At each end of a drone's two booms a lift motor has to be held upright on a carbon tube, with its speed controller beneath it. The datum is where the motor's vertical axis meets the tube's axis. The tube is 25 mm outside and 23 inside, and ends 37 mm from the datum. An upright dowel, 3 x 28 mm, passes notches in the tube at 41 mm and sets the angle. The motor's base is 40 mm across, with four M3 screws from below on a 25 mm circle, and four 10 mm vents on the same circle, midway between the screws. The controller, 33 x 28 mm and 9 mm high with its sockets, sits on a flat lid held by four M2.5 screws on a 50 mm circle. Supply leads arrive through the tube, and motor leads go up. Thrust peaks at 40 N in a gust and torque at 0.8 N·m. Motor and controller both need cooling, and the housing must come off the tube for repair. We need 240 a year.

The housing clamps a tube, carries threads and sits between two sources of heat. Plastic would creep under the clamp and insulate, so it is milled from 6061-T6.

A drum 58 mm across, with 1.5 mm walls, holds the controller in a pocket 16.5 mm deep, which leaves room above it for the leads. The motor stands on a 2.5 mm deck. The deck has five 10 mm holes. The middle one lies under the motor's shaft and bearing and passes no air; the other four meet the vents in the motor's base, and one of them takes the motor's leads.

The tube enters a 25.04 mm bore for 45 mm, a long grip against the thrust's bending. A 1 mm slit through the last 22 mm lets two M3 screws in side ears close the bore. The dowel keeps the motor upright if the clamp loosens, but it doesn't keep the housing on the tube, as the notches are open at the tube's end. Only the clamp does that, so its two screws take medium thread lock. A 12 mm hole leads the wires from tube to pocket.

The neck is 28 mm wide, so about 1.5 mm of wall remains beside the tube, and its edges are chamfered to save mass.

The model, in FreeCAD:

```python
"""Motor housing."""

import math
import FreeCAD as App
import Part
from FreeCAD import Vector

DOWEL, POD_DOWEL_Y = (3, 28), 41  # the dowel's diameter and length, and its distance from the motor's axis
DRUM_D, DRUM_WALL, DRUM_BOTTOM, DRUM_TOP, DECK, NECK, NECK_END, NECK_STEP = 58, 1.5, -8, 11, 2.5, 28, 82, 31
NECK_CHAMFER, CHAMFER_FROM, EARS, EAR_SCREW_X, CORNER_R = 7, 41, (52, 12, 12), 20.5, 5.5
SLIT, SLIT_FROM, TUBE_SEAT, TUBE_BORE, WIRE_BORE, WIRE_BORE_END = 1, 60, 37, 25.04, 12, 24
VENT_D = 10
LID_CIRCLE = 50
LID_BOSS_R = 3.2
MOTOR_CIRCLE = 25
CLEAR = {2: 2.4, 2.5: 2.9, 3: 3.4, 4: 4.5, 5: 5.5}
ORIGIN, X, Y, Z = Vector(0, 0, 0), Vector(1, 0, 0), Vector(0, 1, 0), Vector(0, 0, 1)


def block(x0, x1, y0, y1, z0, z1):
    return Part.makeBox(x1 - x0, y1 - y0, z1 - z0, Vector(x0, y0, z0))


def circle_of(diameter, count=4, start=45):
    turns = [math.radians(start + 360 * k / count) for k in range(count)]
    return [(diameter / 2 * math.cos(a), diameter / 2 * math.sin(a)) for a in turns]


MOUNT_VENTS = circle_of(MOTOR_CIRCLE, start=0)


def housing_outline():
    s = Part.makeCylinder(DRUM_D / 2, NECK, Vector(0, 0, -NECK / 2))
    s = s.multiFuse([
        block(-NECK / 2, NECK / 2, 0, NECK_END, -NECK / 2, NECK / 2),
        block(-EARS[0] / 2, EARS[0] / 2, NECK_END - EARS[1], NECK_END, -NECK / 2, NECK / 2),
    ]).removeSplitter()
    # The upright edges are the ones centred on z = 0
    for x, radius in ((NECK / 2, CORNER_R), (EARS[0] / 2, 1.5)):
        edges = [e for e in s.Edges
                 if abs(abs(e.CenterOfMass.x) - x) < 0.01 and abs(e.CenterOfMass.z) < 0.01]
        s = s.makeFillet(radius, edges)
    return s


def housing_pocket():
    wall = DRUM_D / 2 - DRUM_WALL
    boss = Vector(LID_CIRCLE / 2, 0, 0)
    # Centre of the fillet between the wall and a lid boss on the x axis
    r, d = wall - CORNER_R, LID_BOSS_R + CORNER_R
    turn = math.acos((boss.x ** 2 + r ** 2 - d ** 2) / (2 * boss.x * r))

    def corner(side):
        centre = Vector(r * math.cos(turn), side * r * math.sin(turn), 0)
        on_wall = centre * (wall / r)
        on_boss = boss + (centre - boss) * (LID_BOSS_R / d)
        middle = centre + (on_wall + on_boss - centre * 2).normalize() * CORNER_R
        return on_wall, middle, on_boss

    wall_0, middle_0, boss_0 = corner(-1)
    wall_1, middle_1, boss_1 = corner(1)
    quarter = [
        Part.Arc(wall_0, middle_0, boss_0).toShape(),
        Part.Arc(boss_0, Vector(boss.x - LID_BOSS_R, 0, 0), boss_1).toShape(),
        Part.Arc(boss_1, middle_1, wall_1).toShape(),
        Part.Arc(wall_1, Vector(wall * math.sqrt(0.5), wall * math.sqrt(0.5), 0),
                 Vector(wall_1.y, wall_1.x, 0)).toShape(),
    ]
    edges = [e.rotated(ORIGIN, Z, 45 + 90 * k) for k in range(4) for e in quarter]
    return Part.Face(Part.Wire(edges))


EAR_SCREWS = [(side * EAR_SCREW_X, NECK_END - EARS[1] / 2) for side in (1, -1)]
LID_THREAD = 6

half = NECK / 2
p = housing_outline()
p = p.cut([block(-40, 40, -40, NECK_STEP, -half, DRUM_BOTTOM), block(-40, 40, -40, NECK_STEP, DRUM_TOP, half)])
p = p.cut(housing_pocket().translated(Vector(0, 0, DRUM_TOP - DECK)).extrude(Vector(0, 0, -NECK)))

# Ears, and the neck's four chamfers with the cutter's run-out
tip = Vector(half + 0.5, CHAMFER_FROM, half - NECK_CHAMFER - 0.5)
groove = Part.Face(Part.makePolygon([tip, tip + Vector(9, 0, 9), tip + Vector(-9, 0, 9), tip]))
groove = groove.extrude(Vector(0, NECK_END, 0))
run_out = Part.makeCone(0, 9, 9, tip, Z, 180).rotated(tip, Z, 180)
cutter = block(half, 40, SLIT_FROM - 10, NECK_END, EARS[2] / 2, half).multiFuse([groove, run_out])
cutters = [cutter, cutter.mirror(ORIGIN, X)]
cutters += [c.mirror(ORIGIN, Z) for c in cutters]
for c in cutters:
    p = p.cut(c)

# Tube seat with its dowel, wire way and clamping slit
p = p.cut(Part.makeCylinder(DOWEL[0] / 2, NECK, Vector(0, POD_DOWEL_Y, -half)))
p = p.cut(Part.makeCylinder(TUBE_BORE / 2, NECK_END - TUBE_SEAT, Vector(0, TUBE_SEAT, 0), Y))
p = p.cut(Part.makeCylinder(WIRE_BORE / 2, NECK_END - WIRE_BORE_END, Vector(0, WIRE_BORE_END, 0), Y))
p = p.cut(Part.makeCone(TUBE_BORE / 2, TUBE_BORE / 2 + 0.5, 0.5, Vector(0, NECK_END - 0.5, 0), Y))
p = p.cut(block(-40, 40, SLIT_FROM, NECK_END, -SLIT / 2, SLIT / 2))
for x, y in EAR_SCREWS:
    p = p.cut(Part.makeCylinder(CLEAR[3] / 2, half, Vector(x, y, 0)))
    p = p.cut(Part.makeCylinder(1.5, half, Vector(x, y, -half)))

# Motor face and lid screws
for x, y in circle_of(MOTOR_CIRCLE):
    p = p.cut(Part.makeCylinder(CLEAR[3] / 2, half, Vector(x, y, 0)))
for x, y in [(0, 0)] + MOUNT_VENTS:
    p = p.cut(Part.makeCylinder(VENT_D / 2, half, Vector(x, y, 0)))
for x, y in circle_of(LID_CIRCLE):
    p = p.cut(Part.makeCylinder(1.25, LID_THREAD, Vector(x, y, DRUM_BOTTOM)))
    p = p.cut(Part.makeCylinder(1.025, LID_THREAD + 2, Vector(x, y, DRUM_BOTTOM)))

result = p.removeSplitter()
Part.show(result)
```
